Design the arm that carries the foot-brake tread of an engine lathe. Two arms turn with a 25 mm shaft running along the machine; its axis is the datum. A pin 8 x 50 mm, upright at rest, locks each arm to the shaft.

The tread is 3 mm steel sheet, 915 mm long. Its flat underside lies 28 mm below the axis, from 88 to 137 mm in front of it; beyond that the sheet curves down to a front edge at 162 mm. The arms' centre planes are also 915 mm apart, but both ends of the tread lie 15 mm to the left of them.

The operator presses the front edge with 300 N, perhaps at one end only, and the pedal sinks 6 degrees. The machine's wall stands 40 mm behind the axis. Expect coolant, chips and boots. We need 600 arms a year.

One arm may have to carry the whole 300 N, and it must join a thin steel tread. Mild steel welds easily to that sheet, so the arm is profile-cut from 40 mm plate, its two holes are reamed, and it is painted after welding.

The 40 mm width is needed at the right-hand end. The tread stops 15 mm short of that arm's middle, so an arm 30 mm wide would miss it; this one reaches 5 mm under it.

The arm slopes down from the hub to a flat 28 mm below the axis and ends at 137 mm, where the sheet begins to curve. There it is 22 mm deep. At the hub's edge it is about 26 mm deep, and the stress is 300 N x 137 mm / (40 x 26²/6 mm³) = 9 N/mm².

The hub is 50 mm across, which is the pin's length, and clears the wall by 15 mm. The 8 mm pin hole runs straight through it.

The model, in CadQuery:

```python
"""Pedal arm."""

import cadquery as cq

PEDAL_AXIS = (-170, 155)
TREAD_Y = (-332, -258)
TREAD_Z = (78, 130)
ROD_D = 25


def make_pedal_arm():
    reach, under = TREAD_Y[0] + 25 - PEDAL_AXIS[0], TREAD_Z[1] - 3 - PEDAL_AXIS[1]
    arm = (
        cq.Workplane("YZ")
        .polyline([(0, 15), (-80, under), (reach, under), (reach, under - 22), (-72, under - 22), (0, -15)])
        .close()
        .extrude(40 / 2, both=True)
    )
    arm = arm.edges("|X").edges(cq.selectors.NearestToPointSelector((0, -80, under))).fillet(20)
    arm = arm.edges("|X").edges(cq.selectors.NearestToPointSelector((0, -72, under - 22))).fillet(30)

    boss = cq.Workplane("YZ").circle(50 / 2).extrude(40 / 2, both=True)
    rod_hole = cq.Workplane("YZ").circle(ROD_D / 2).extrude(40 / 2, both=True)
    pin_hole = cq.Workplane("XY").circle(8 / 2).extrude(52 / 2, both=True)
    return arm.union(boss).cut(rod_hole).cut(pin_hole)


result = make_pedal_arm()
```
